The guest's side of a round, upright indoor delivery robot needs its outer cover, 1,500 a year, wiped daily, pushed with up to 60 N and showing no screws. From the robot's axis and the floor, with the guest in front: the rear cover meets it on the plane through the axis, where a 36 mm trim strip hides each joint from 405 to 768 mm up; a lid centres its foot at 234 mm radius and height, and has M4 screw pads 239.5 up, 21 forward and 199 to each side; two brackets take M4 screws from behind, 525 up, 82 forward and 160 to each side; the top cap's joint is 860 up at 89 forward and 874 at the axis. Inside, a door of 193 mm radius turns about the axis and must be open to the guest above 620 mm, and a camera 438 mm up looks forward through a tinted pane.

Half a round body has no undercut if it ends on the plane through the axis, so I mould it in ABS with 3 mm walls, the cavity drawing forward. It stops 0.3 mm short of that plane, half of the joint.

A scoop cut from the side bares an inner cylinder of 200 mm radius. Its inside stands 4 mm from the door, and a lip at the sill narrows that to 2 mm. The opening above the sill is about 281 mm wide at its foot.

All fixing is from inside. Two 9 mm bosses with 1.3 mm webs take M4 inserts where the brackets stand, and two ledges with open slots lie on the lid's pads, so the shell slides in over its screws' places. The crescent for the camera runs from 405 to 461 mm, round the lens height. Slots at both side joints take the trim. A 0.8 mm groove carries the cap's joint down beside the door.

The part in CadQuery (millimetres):

```python
"""Front shell."""

import math
import cadquery as cq

WALL = 3
SEAM = 0.6  # between two covers
FOOT_R, FOOT_Z = 238, 234  # lower edge of the shells
WAIST_R, WAIST_Z = 211, 560
NECK_R, NECK_Z = 208, 860
CROWN_R, CROWN_Z = 203, 990
SIDE_LINE = [(-262, 294), (-168, 432), (-142, 610), (-133, 886), (45, 958), (262, 977)]  # y, z: the scoop and the sloping top
SIDE_RADII = [300, 800, 45, 900]
SHOULDER = 8
BIB_R, SILL_Z = 200, 620
BROW_Y, EAR_X, EAR_Y, JAMB_Y = -106, 94, -88, -128  # the door opening from above
CAP_LINE = [(-131, 820), (-121, 855.5), (262, 913)]  # y, z: the cap's seam, which sweeps down into the seam beside the door
CAP_LINE_R = 50
CRESCENT_W, CRESCENT_TOP, CRESCENT_FOOT, CRESCENT_TIP = 160, 461, 405, 9
STRIP_W, STRIP_Z0, STRIP_Z1 = 36, 405, 768
LIDAR_SLOT_Z = 272
JAMB_SEAM, GROOVE = [(138, SILL_Z), (155.5, SILL_Z), (159, 822)], 0.8  # x, z: the seam beside the door
RIB_T = 1.3
RIB_DEPTH = 10
RING_Z1 = 231
FOOT_LUGS = (-84, 84)
LID_LUG_R = 200
LID_LIFT = 4
LID_TOP = LID_LIFT + WALL
FOOT_LUG_Z, FOOT_LUG_T = LID_TOP + 1.5, 2  # the front shell's feet lie on two pads of the lid
BOSS_D, INSERT_D, INSERT_L = 9, 5, 8  # M4 heat-set inserts
INSERT_HEAD_T = 0.8
DOOR_FOOT_R, DOOR_TOP_R, DOOR_Z0, DOOR_Z1, DOOR_ROUND = 193, 189.5, 552, 888, 32
DOOR_PLAY = 2  # to all that stands still
CLEAR = {3: 3.4, 4: 4.5, 5: 5.5, 6: 6.6}
DECK_TOP = RING_Z1
UPRIGHT_L = 314
SHELF_Z = DECK_TOP + UPRIGHT_L
BIN_MOUTH_HALF = 49
BRACKET_HOLE_Z = 20
FAR = 300  # beyond the skin


def polar(r, bearing):
    return r * math.sin(math.radians(bearing)), -r * math.cos(math.radians(bearing))


def facing_front(x, y, z):
    """A workplane that looks toward -y: its x is the product's, its y is up."""
    return cq.Workplane("XZ", origin=(x, y, z))


def meridian(bearing):
    """The upright plane through the axis at a bearing: its x is the radius, its y the height."""
    return cq.Plane((0, 0, 0), (*polar(1, bearing), 0), (*polar(1, bearing - 90), 0))


def column(inset):
    """The body as turned about its axis, inset from the outside."""
    foot = cq.Vector(0, FOOT_R - inset, FOOT_Z)
    waist = cq.Vector(0, WAIST_R - inset, WAIST_Z)
    neck = cq.Vector(0, NECK_R - inset, NECK_Z)
    top = cq.Vector(0, CROWN_R - inset, CROWN_Z)
    axis_top, axis_foot = cq.Vector(0, 0, CROWN_Z), cq.Vector(0, 0, FOOT_Z)
    profile = cq.Wire.assembleEdges([
        cq.Edge.makeLine(waist, neck),
        cq.Edge.makeTangentArc(neck, neck - waist, top),
        cq.Edge.makeLine(top, axis_top),
        cq.Edge.makeLine(axis_top, axis_foot),
        cq.Edge.makeLine(axis_foot, foot),
        cq.Edge.makeTangentArc(waist, waist - neck, foot),
    ])
    return cq.Workplane("YZ").newObject([profile]).toPending().revolve(360, (0, 0, 0), (0, 1, 0))


def skin(inset):
    """The column with its scoop, sloping top and rounded shoulder, and the bib that stands in the scoop."""
    side = (
        cq.Workplane("YZ", origin=(-FAR, 0, 0))
        .polyline([*SIDE_LINE[::-1], (SIDE_LINE[0][0], 0), (SIDE_LINE[-1][0], 0)])
        .close()
        .extrude(2 * FAR)
    )
    for point, radius in zip(SIDE_LINE[1:], SIDE_RADII):
        side = side.edges(cq.selectors.NearestToPointSelector((0, *point))).fillet(radius)
    if inset:
        side = side.faces("<X").wires().toPending().offset2D(-inset).extrude(2 * FAR, combine=False)
    body = column(inset).intersect(side)
    scooped = [f for f in body.faces().vals() if f.geomType() in ("PLANE", "CYLINDER") and f.Center().z > FOOT_Z + 1]
    edges = [e for f in scooped for e in f.Edges()]
    rim = [e for e in edges if sum(e.isSame(other) for other in edges) == 1]
    bib = cq.Workplane("XY", origin=(0, 0, LIDAR_SLOT_Z)).circle(BIB_R - inset).extrude(SILL_Z - LIDAR_SLOT_Z)
    return body.newObject(rim).fillet(SHOULDER - inset).union(bib)


def under_seam():
    """All that lies below the cap's seam."""
    return (
        cq.Workplane("YZ", origin=(-FAR, 0, 0))
        .polyline([*CAP_LINE[::-1], (-FAR, CAP_LINE[0][1]), (-FAR, 0), (CAP_LINE[-1][0], 0)])
        .close()
        .extrude(2 * FAR)
        .edges(cq.selectors.NearestToPointSelector((0, *CAP_LINE[1])))
        .fillet(CAP_LINE_R)
    )


def doorway():
    """The opening for the door, from the sill up through the cap's brow."""
    jamb_x = math.sqrt(BIB_R ** 2 - JAMB_Y ** 2)
    outline = (
        cq.Workplane("XY")
        .moveTo(-jamb_x, JAMB_Y)
        .threePointArc((0, -BIB_R), (jamb_x, JAMB_Y))
        .sagittaArc((EAR_X, EAR_Y), -9)
        .threePointArc((0, BROW_Y), (-EAR_X, EAR_Y))
        .sagittaArc((-jamb_x, JAMB_Y), -9)
        .close()
    )
    plan = cq.Sketch().face(outline.val()).vertices(">Y").fillet(20)
    return cq.Workplane("XY", origin=(0, 0, SILL_Z)).placeSketch(plan).extrude(CROWN_Z - SILL_Z)


def crescent_cutter():
    smile = (
        cq.Workplane("XY")
        .moveTo(-CRESCENT_W / 2, CRESCENT_TOP)
        .threePointArc((0, CRESCENT_FOOT), (CRESCENT_W / 2, CRESCENT_TOP))
        .close()
    )
    outline = cq.Sketch().face(smile.val()).vertices().fillet(CRESCENT_TIP)
    return cq.Workplane("XZ").placeSketch(outline).extrude(FAR)


def strip_cutter():
    return (
        cq.Workplane("YZ", origin=(-FAR, 0, (STRIP_Z0 + STRIP_Z1) / 2))
        .slot2D(STRIP_Z1 - STRIP_Z0, STRIP_W, 90)
        .extrude(2 * FAR)
    )


FRONT_BRACKET_X, FRONT_BRACKET_Y = (-160, 160), -82

FOOT_SCREWS = [polar(LID_LUG_R, bearing) for bearing in FOOT_LUGS]


def shell_feet():
    """Two ledges of the front shell that lie on the base lid, each with an open slot for its screw."""
    (x, y), sole = FOOT_SCREWS[1], DECK_TOP + FOOT_LUG_Z
    width, thickness, length = 50, FOOT_LUG_T - 0.2, 130
    growth = 2 * length * math.tan(math.radians(0.6))
    slot = (
        cq.Workplane("XY", origin=(x, y + 10, sole - 2 * FOOT_LUG_T))
        .slot2D(20 + CLEAR[4], CLEAR[4], 90)
        .extrude(4 * FOOT_LUG_T)
    )
    return (
        facing_front(x - 7 + width / 2, y + 7, sole + FOOT_LUG_T / 2)
        .rect(width, thickness)
        .workplane(offset=length)
        .rect(width + growth, thickness + growth)
        .loft(ruled=True)
        .cut(slot)
        .mirror("YZ", union=True)
    )


def jamb_seams(outside):
    """Grooves that carry the cap's seam down both sides of the door, and across to the sill."""
    (x0, z0), (x1, _), (x2, z2) = JAMB_SEAM
    floor = outside.translate((0, GROOVE, 0))
    return (
        facing_front(0, BROW_Y, 0)
        .polyline([(x0, z0), (x1 + GROOVE, z0), (x2 + GROOVE, z2), (x2, z2), (x1, z0 + GROOVE), (x0, z0 + GROOVE)])
        .close()
        .extrude(50)
        .mirror("YZ", union=True)
        .cut(floor)
    )


def door_body(inset):
    """The door's dome, inset from the outside."""
    roof = DOOR_Z1 - inset
    return (
        cq.Workplane("YZ")
        .polyline([(0, DOOR_Z0), (DOOR_FOOT_R - inset, DOOR_Z0), (DOOR_TOP_R - inset, roof), (0, roof)])
        .close()
        .revolve(360, (0, 0, 0), (0, 1, 0))
        .faces(">Z")
        .edges()
        .fillet(DOOR_ROUND - inset)
    )


outside, room, clip = skin(0), skin(WALL), skin(WALL / 2)
front = facing_front(0, -SEAM / 2, 0).rect(2 * FAR, 2 * CROWN_Z).extrude(FAR)
shell = (
    outside
    .cut(room)
    .intersect(under_seam())
    .intersect(front)
    .cut(doorway())
    .cut(jamb_seams(outside))
    .cut(crescent_cutter())
    .cut(strip_cutter())
)

# a lip closes the sill up to the door
lip = (
    cq.Workplane(meridian(-BIN_MOUTH_HALF))
    .moveTo(BIB_R - WALL / 2 - RIB_DEPTH / 2, SILL_Z - 1)
    .rect(RIB_DEPTH, 2)
    .revolve(2 * BIN_MOUTH_HALF, (0, 0, 0), (0, 1, 0))
    .cut(door_body(-DOOR_PLAY))
)

# bosses for the inserts, each with a web to the wall
seat_y, seat_z = FRONT_BRACKET_Y - INSERT_HEAD_T, SHELF_Z - BRACKET_HOLE_Z
seats = [(x, 0) for x in FRONT_BRACKET_X]
webs = (
    facing_front(0, seat_y, seat_z)
    .pushPoints([(x + math.copysign(20, x), 0) for x in FRONT_BRACKET_X])
    .rect(40, RIB_T)
    .extrude(65, taper=-0.6)
)
inserts = facing_front(0, seat_y, seat_z).pushPoints(seats).circle(INSERT_D / 2).extrude(INSERT_L)
bores = facing_front(0, seat_y - INSERT_L, seat_z).pushPoints(seats).circle(INSERT_D / 2).extrude(55, taper=0.6)
bosses = (
    facing_front(0, seat_y, seat_z)
    .pushPoints(seats)
    .circle(BOSS_D / 2)
    .extrude(65, taper=-0.6)
    .union(webs)
    .cut(inserts)
    .cut(bores)
    .union(shell_feet())
    .intersect(clip)
)

result = shell.union(lip).union(bosses)
```
